A welding robot's leads rise through the middle of its waist joint and need a fixed guard there. Heights count from the underside of the base's deck, which has a 55 mm bore, three M5 threads on a 69 mm circle and an O-ring of 56 mm bore and 2 mm cord in its face. Screw heads leave 114 mm free across the underside. Round the guard, a reducer shaft with a 58 mm bore spins at about 920 rpm in grease from 48 to 103 mm up. A 55 × 72 × 8 shaft seal in the turning turret runs on it from 118 to 126 mm, and the turret's floor ends at 130 mm. A nylon sleeve 47.8 mm outside lines the top 60 mm. The guard carries no load beyond the leads. We need 400 a year.

The seal sets the outside and the sleeve the inside: 54.95 mm over a 48 mm bore leaves a wall of about 3.5 mm. The tube clears the spinning shaft by 1.5 mm all round. It stands 142 mm above the deck's underside, 12 mm over the turret's floor, so that loose dirt or grease there doesn't run into the leads.

An 82 mm flange, 6 mm thick, lies under the deck. It covers the O-ring, takes three M5 screws and stays inside the 114 mm free circle. The tube therefore goes in from below and comes out the same way.

I use C45, turned from thick tube, because a seal lip needs a smooth steel track. The seal's zone is ground and the rest blackened. Both ends of the bore have 1 mm chamfers so the leads aren't cut as they are drawn through. The top's outer edge has the same chamfer, which leads it into the seal.

CAD program (CadQuery, mm):

```python
"""Cable tube. z = 0 is the base's underside, so the deck's underside, from which the brief counts, lies at z = 120."""

import cadquery as cq

PLAY = 0.05  # comes off a spigot's diameter
LEAD_IN = 0.5
CLEARANCE = {3: 3.4, 4: 4.5, 5: 5.5, 6: 6.6, 8: 9, 10: 11, 12: 13.5, 16: 18}

DECK_UNDER = 120
TUBE_D, TUBE_BORE, TUBE_TOP, TUBE_FLANGE, TUBE_FLANGE_THICK = 55, 48, 262, 82, 6
TUBE_BOTTOM = DECK_UNDER - TUBE_FLANGE_THICK
TUBE_OUTSIDE = [
    (TUBE_FLANGE / 2 - LEAD_IN, TUBE_BOTTOM),
    (TUBE_FLANGE / 2, TUBE_BOTTOM + LEAD_IN),
    (TUBE_FLANGE / 2, DECK_UNDER),
    ((TUBE_D - PLAY) / 2, DECK_UNDER),
    ((TUBE_D - PLAY) / 2, TUBE_TOP - 1),
    ((TUBE_D - PLAY) / 2 - 1, TUBE_TOP),
]
TUBE_INSIDE = [
    (TUBE_BORE / 2 + 1, TUBE_TOP),
    (TUBE_BORE / 2, TUBE_TOP - 1),
    (TUBE_BORE / 2, TUBE_BOTTOM + 1),
    (TUBE_BORE / 2 + 1, TUBE_BOTTOM),
]

tube_clearance = (
    cq.Workplane("XY", origin=(0, 0, TUBE_BOTTOM))
    .polarArray(69 / 2, 0, 360, 3)
    .circle(CLEARANCE[5] / 2)
    .extrude(TUBE_FLANGE_THICK)
)

tube = (
    cq.Workplane("XZ")
    .polyline(TUBE_OUTSIDE + TUBE_INSIDE)
    .close()
    .revolve(360, (0, 0, 0), (0, 1, 0))
    .cut(tube_clearance)
)

result = tube
```
